- Datum: the elbow axis of a palletizing robot, with x forward, z up, and y along the axis from the robot's mid-plane.
- Job: stay level while the arm moves, and pass that on from a rear rod to a front rod that holds the wrist level.
- Rear rod: pin at x = -603, z = 238, rod plane y = 208. Front rod: pin at x = 309, z = 238, rod plane y = 190.
- Each pin has a 25 mm pilot and an M20 thread, and seats 19.5 mm beyond its rod's plane.
- Pivot: two taper bearings of 90 mm outside diameter, inner rings' backs at y = 218 and 284; a 60 × 80 × 8 seal on the arm's side; a 132 mm cap at y = 292 with six M6 on R57.
- The arm's face beside it lies at y = 254. Round the axis that face has a pocket 244 mm across, which takes the hub; in it the heads of the pivot shaft's screws reach y = 197.
- The gas spring's bracket stands on the same face, out to y = 318; its end, of 48 mm radius, lies 185 mm down the arm from the axis, and its top 90 mm down, 84 to 126 mm ahead of the arm's middle line. It comes within 122 mm of the axis, and swings past the crank as the arm leans from 43° back to 88° forward.
- Front rod pull: 5 kN at rest, 8 in motion. Rear rod: at most half of that.
- 150 a year; outdoors never, dust always.

Three bores far apart, joined by a flat plate, suit a sand casting, and ductile iron takes the M20 threads directly. The plate is 32 mm thick, from y = 258 to 290, so it passes the arm's face with 4 mm to spare. The spring's bracket reaches through the same range of y, so the plate's outline has to clear it: by 7 mm at the nearest, under the rear leg with the arm 88° forward. A large window takes weight out between the legs.

The rods lie nearer the robot's middle than the plate, so bosses reach in to their pins. The front rod pulls 84 mm beside the plate's mid-plane: 8 kN × 0.084 m = 670 N·m, which bends the front leg sideways. A rib about 35 mm wide, standing 35 mm out on the far side, stiffens that leg.

The hub is deeper than the plate, from y = 202 to 294, to hold both bearings and the seal. Its 90 mm bearing bore is cut from one side down to a shoulder, so both outer rings share one diameter. The seal has its own 80 mm seat at the other end.

CAD program (CadQuery, mm):

```python
"""Bell crank."""

import math
import cadquery as cq

REAR_PIN, FRONT_PIN = (-603, 238), (309, 238)  # the short sides of the two parallelograms
REAR_ROD_Y = 208
FRONT_ROD_Y = 190
DRAFT, STOCK, SPOT = 1.2, 3, 2.5  # castings: degrees, millimetres left for machining, and the depth of a spot face
LEAD_IN = 0.8
PITCH = {3: 0.5, 4: 0.7, 5: 0.8, 6: 1, 8: 1.25, 10: 1.5, 12: 1.75, 16: 2, 20: 2.5}
TAP_DRILL = {3: 2.5, 4: 3.3, 5: 4.2, 6: 5, 8: 6.8, 10: 8.5, 12: 10.2, 16: 14, 20: 17.5}
TOOLING_HOLE = 8  # holds a casting on the machine's table
CRANK_Y, CRANK_ROOT_R, CRANK_EYE_R, CRANK_HUB_R, CRANK_HUB_Y = (258, 290), 106, 50, 72, (202, 294)
CRANK_RIB_Y = 325  # a rib on the far side stiffens the front leg, which the overhung rod bends
TAPER = (50, 90, 21.75, 20, 17)  # bearing 30210: bore, outside, width, inner ring, outer ring
PIVOT_SEAL, PIVOT_RELIEF, PIVOT_STEP = (60, 80, 8), 84, 16
CAP_D = 132
CAP_BOLTS = (57, 6, 6)
EYE_BORE = 25
EYE_WIDTH = 31
PIN_BOSS = 54
PIN_SPOT = 78
PIN_PILOT, PIN_THREAD, PIN_WASHER = 14, (20, 26), (44, 4)  # the washer spreads the ball's narrow face over the casting
EYE_SEAT = EYE_WIDTH / 2 + PIN_WASHER[1]  # from a rod's plane to the face of its boss


class Hub(tuple):
    """A circle (x, z, r) that an outline wraps."""


def polar(r, angle):
    return r * math.cos(math.radians(angle)), r * math.sin(math.radians(angle))


def slope(run, angle=DRAFT):
    return run * math.tan(math.radians(angle))


def outline(nodes, y, inset=0):
    """A closed wire at y, anticlockwise: (x, z, r) is a corner with that radius, a Hub a circle that it wraps."""
    spots = [cq.Vector(n[0], n[1], 0) for n in nodes]
    wraps = [n[2] if isinstance(n, Hub) else 0 for n in nodes]
    count, ways, spans = len(nodes), [], []
    for k in range(count):
        run, step = spots[(k + 1) % count] - spots[k], wraps[k] - wraps[(k + 1) % count]
        ways.append(math.atan2(run.y, run.x) + math.asin(step / run.Length))
        shared = not wraps[k] and not wraps[(k + 1) % count]
        spans.append(math.sqrt(run.Length**2 - step**2) * (0.48 if shared else 0.96))
    bends = []
    for k, node in enumerate(nodes):
        turn = (ways[k] - ways[k - 1]) % math.tau if wraps[k] else math.remainder(ways[k] - ways[k - 1], math.tau)
        normals = [cq.Vector(math.sin(a), -math.cos(a), 0) for a in (ways[k - 1], ways[k - 1] + turn / 2, ways[k])]
        mitre = normals[1] * (1 / math.cos(turn / 2))
        r = wraps[k] or math.copysign(min(node[2], min(spans[k - 1], spans[k]) / abs(math.tan(turn / 2))), turn)
        centre = spots[k] if wraps[k] else spots[k] - mitre * r
        bends.append([(p.x, p.y) for p in (centre + n * (r - inset) for n in normals)])
    path = cq.Workplane("XZ", origin=(0, y, 0)).moveTo(*bends[0][0]).threePointArc(*bends[0][1:])
    for start, middle, end in bends[1:]:
        path = path.lineTo(*start).threePointArc(middle, end)
    return path.close().val()


def slab(nodes, y0, y1, widest, edge=0, draft=DRAFT):
    """A cast plate between two values of y, drafted away from the widest one, with rounded edges."""
    levels = [y0, widest, y1] if y0 < widest < y1 else [y0, y1]
    wires = [outline(nodes, y, slope(abs(y - widest), draft)) for y in levels]
    body = cq.Workplane(obj=cq.Solid.makeLoft(wires, True))
    return body.faces("<Y or >Y").edges().fillet(edge) if edge else body


def turned(*profile):
    """A body of revolution about Y from (radius, y) corners."""
    return cq.Workplane("XY").polyline(profile).close().revolve(360, (0, 0, 0), (0, 1, 0))


def tapped(d, depth, y, way):
    """What drill and tap take out, from the face at y toward +Y (way 1) or -Y (way -1)."""
    r, end = TAP_DRILL[d] / 2, depth + 3 * PITCH[d]
    corners = [(0, -1), (d / 2, -1), (d / 2, depth), (r, depth), (r, end), (0, end + r / math.tan(math.radians(59)))]
    return turned(*[(radius, y + way * s) for radius, s in corners])


CRANK = [
    Hub((0, 0, CRANK_ROOT_R)),
    (140, 124, 300),
    Hub((*FRONT_PIN, CRANK_EYE_R)),
    (-140, 446, 1500),
    Hub((*REAR_PIN, CRANK_EYE_R)),
    (-190, 140, 500),
]
CRANK_WINDOW = [Hub((-305, 240, 26)), (-156, 170, 500), (50, 146, 260), Hub((160, 232, 40)), (-75, 388, 620)]
CRANK_RIB = [Hub((50, 76, 18)), Hub((*FRONT_PIN, 18))]
CRANK_PARTING = sum(CRANK_Y) / 2
CRANK_FACE = CRANK_HUB_Y[1] - 2
CRANK_PIN_FACES = [(REAR_PIN, REAR_ROD_Y + EYE_SEAT), (FRONT_PIN, FRONT_ROD_Y + EYE_SEAT)]

# the casting
crank = slab(CRANK, *CRANK_Y, CRANK_PARTING, 4)
crank = crank.cut(slab(CRANK_WINDOW, CRANK_Y[0] - 1, CRANK_Y[1] + 1, CRANK_PARTING, draft=-2))
crank = crank.union(slab(CRANK_RIB, CRANK_PARTING, CRANK_RIB_Y, CRANK_PARTING, 4))

hub_r = CRANK_HUB_R + 1.5
crank = crank.union(turned(
    (0, CRANK_HUB_Y[0]),
    (hub_r - slope(CRANK_PARTING - CRANK_HUB_Y[0]), CRANK_HUB_Y[0]),
    (hub_r, CRANK_PARTING),
    (hub_r - slope(CRANK_HUB_Y[1] - CRANK_PARTING), CRANK_HUB_Y[1]),
    (0, CRANK_HUB_Y[1]),
))

for (x, z), face in CRANK_PIN_FACES:
    boss = turned(
        (0, face - SPOT),
        (PIN_BOSS / 2 - 3, face - SPOT),
        (PIN_BOSS / 2 - 2, CRANK_Y[0] - 10),
        (40, CRANK_Y[0] - 9),
        (42, CRANK_Y[0] + 2),
        (0, CRANK_Y[0] + 2),
    )
    crank = crank.union(boss.translate((x, 0, z)))

# the pivot's stepped bore: two bearings and their sleeve, room for the cage, then the seal
shoulder = CRANK_HUB_Y[0] + PIVOT_STEP + TAPER[2] - TAPER[4]
bearing_r, seal_r = TAPER[1] / 2, PIVOT_SEAL[1] / 2
crank = crank.cut(turned(
    (0, CRANK_HUB_Y[0] - STOCK - 2),
    (seal_r + LEAD_IN, CRANK_HUB_Y[0] - STOCK - 2),
    (seal_r + LEAD_IN, CRANK_HUB_Y[0]),
    (seal_r, CRANK_HUB_Y[0] + LEAD_IN),
    (seal_r, shoulder - 8),
    (PIVOT_RELIEF / 2, shoulder - 8),
    (PIVOT_RELIEF / 2, shoulder),
    (bearing_r, shoulder),
    (bearing_r, CRANK_FACE - LEAD_IN),
    (bearing_r + LEAD_IN, CRANK_FACE),
    (CAP_D / 2 + 1, CRANK_FACE),
    (CAP_D / 2 + 1, CRANK_FACE + STOCK + 4),
    (0, CRANK_FACE + STOCK + 4),
))

# spot face, bored pilot and thread for each pin
for (x, z), face in CRANK_PIN_FACES:
    seat = turned(
        (0, face - SPOT - STOCK - 2),
        (PIN_SPOT / 2, face - SPOT - STOCK - 2),
        (PIN_SPOT / 2, face),
        (EYE_BORE / 2 + LEAD_IN, face),
        (EYE_BORE / 2, face + LEAD_IN),
        (EYE_BORE / 2, face + PIN_PILOT + 2),
        (0, face + PIN_PILOT + 2),
    )
    thread = tapped(PIN_THREAD[0], PIN_THREAD[1] + 2, face + PIN_PILOT + 2, 1)
    crank = crank.cut(seat.translate((x, 0, z))).cut(thread.translate((x, 0, z)))

# the cap's bolt circle straddles the x axis
cap_hole = tapped(6, 14, CRANK_FACE, -1)
for k in range(CAP_BOLTS[1]):
    x, z = polar(CAP_BOLTS[0], (k + 0.5) * 360 / CAP_BOLTS[1])
    crank = crank.cut(cap_hole.translate((x, 0, z)))

tooling = (
    cq.Workplane("XZ", origin=(0, CRANK_Y[1] + 1, 0))
    .pushPoints([polar(90, angle) for angle in (30, 150, 270)])
    .circle(TOOLING_HOLE / 2)
    .extrude(CRANK_Y[1] - CRANK_Y[0] + 2)
)

result = crank.cut(tooling)
```
